An unmanned six-wheeled load carrier has a final drive gearbox at each of its three axles. This part holds one gearbox between the two lower frame rails. Positions are from the centre of the gearbox's foot.

- Foot: 84 mm across the vehicle, 132 mm along it, with four M10 threads at ±28 mm across and ±50 mm along. Screws come from below.
- The oil drain plug is at the centre and must stay reachable.
- Rails: steel box tube 40 × 40 × 2. Their inner faces are 55 mm to each side, and their undersides 28 mm below the foot.
- Frame bulkheads stand 97 mm ahead and behind. A skid plate closes the space level with the rails' undersides.
- Load: 1,100 Nm about the axle together with 306 Nm about the lengthwise input shaft, in either direction.
- Mud and water; 90 a year.

The two torques add up at one corner screw: 1,100 / 0.1 / 2 = 5.5 kN, plus 306 / 0.056 / 2 = 2.7 kN, makes 8.2 kN.

I choose a flat plate, laser-cut from S355 and welded to both rails along its 150 mm sides. Each screw is then only 27 mm from a weld. The rails' 2 mm walls are too thin to clamp the plate's edges, so I count these as hinges. The moment is then greatest at the screw: 8.2 × 27 × 83/110 = 167 Nm, and the screw beside it, with 5.5 - 2.7 = 2.8 kN, adds 2.8 × 27 × 27/110 = 19. A 50 mm strip has 39 mm left beside its 11 mm hole. In 8 mm plate that would give 447 MPa, against a yield of 355, so I make the plate 10 mm thick, which brings the stress to 286 MPa.

The plate is 110 mm wide to fill the gap between the rails. Four 11 mm holes leave the gearbox some room to align, and a 30 mm hole opens the drain. Under the plate, 18 mm remain for the screw heads above the skid, which is enough. Laser cutting makes the whole outline, so nothing is machined.

CAD program (CadQuery, mm):

```python
"""Drive tray."""

import cadquery as cq

KEEL_X = 75
TRAY_T = 10
DRIVE_FIX = [(x, y) for x in (-28, 28) for y in (-50, 50)]

result = (
    cq.Workplane("XY")
    .box(2 * (KEEL_X - 20), 150, TRAY_T, centered=(True, True, False))
    .translate((0, 0, -TRAY_T))
    .edges("|Z")
    .fillet(4)
)
result = result.cut(
    cq.Workplane("XY").pushPoints(DRIVE_FIX).circle(11 / 2).extrude(-TRAY_T)
)
result = result.cut(cq.Workplane("XY").circle(30 / 2).extrude(-TRAY_T))  # oil drain
```
